Four M8 screws hold each wheel of a sand-going rover. Something has to spread their force over the wheel's thin hub and also carry the dust cap over the shaft's end.

Requirements, from the hub's outer face (z = 0, outward):
- It lies in a round recess of the hub, 134 mm across.
- The shaft's spigot, 59.95 mm, stands out to z = 6.
- Screws: M8 on a 96 mm circle, about 10 kN each, with 13.5 mm collars under their heads.
- The cap is 78 mm across and 4 mm thick, and should lie flush. Its eight M3 x 10 countersunk screws stand on a 68 mm circle.
- Rocks scrape along the outside.
- Eight pieces a year.

Everything here is round, so I turn it from 6061 bar and then drill and tap it. At 132 mm across it fills the recess with 1 mm to spare all round. Each screw's force widens through the disc at about 30° to the screw's axis, from the collar's 13.5 mm to some 26 mm across on the hub. Less the 9 mm hole, that makes about 21 MPa, which the aluminium hub bears easily.

The thickness follows from the cap. A 4 mm recess lets the cap lie flush, and the M3 screws reach 6 mm below it, so 7 mm of thread makes 11 mm in all. The recess is 81 mm across: it gives the cap 1.5 mm of room and, with its chamfer, still ends 0.25 mm short of the screw collars, which therefore stand on a full face.

The 60 mm bore slips over the spigot and leaves 2.5 mm beside the M3 holes. The M8 holes are 9 mm, since the disc locates nothing. A 3 mm radius on the outer rim lets rocks slide off.

CAD program (CadQuery, mm):

```python
"""Hub disc."""

import math
import cadquery as cq

CLEAR = {3: 3.4, 4: 4.5, 5: 5.5, 6: 6.6, 8: 9}
LEAD = 0.5  # lead-in chamfer


def ring_of(diameter, count, first=0.0, step=None):
    """Points on a bolt circle."""
    turns = [math.radians(first + k * (step or 360 / count)) for k in range(count)]
    return [(diameter / 2 * math.cos(t), diameter / 2 * math.sin(t)) for t in turns]


SPIGOT_D = 60
WHEEL_BOLTS = ring_of(96, 4)
DISC_D, DISC_T, DISC_EDGE = 132, 11, 3
CAP_T = 4
CAP_SEAT_D = 81
CAP_SCREWS = ring_of(68, 8)

disc = (
    cq.Workplane("XY")
    .circle(DISC_D / 2)
    .extrude(DISC_T)
    .faces(">Z")
    .workplane()
    .cboreHole(SPIGOT_D, CAP_SEAT_D, CAP_T)
)
disc = disc.faces("<Z").edges().chamfer(LEAD)
disc = disc.faces(">Z").edges(cq.selectors.RadiusNthSelector(0)).chamfer(LEAD)
disc = disc.faces(">Z").edges(cq.selectors.RadiusNthSelector(-1)).fillet(DISC_EDGE)

disc = (
    disc.copyWorkplane(cq.Workplane("XY", origin=(0, 0, DISC_T)))
    .pushPoints(WHEEL_BOLTS)
    .hole(CLEAR[8])
    .copyWorkplane(cq.Workplane("XY", origin=(0, 0, DISC_T)))
    .pushPoints(CAP_SCREWS)
    .hole(3)
)

result = disc
```
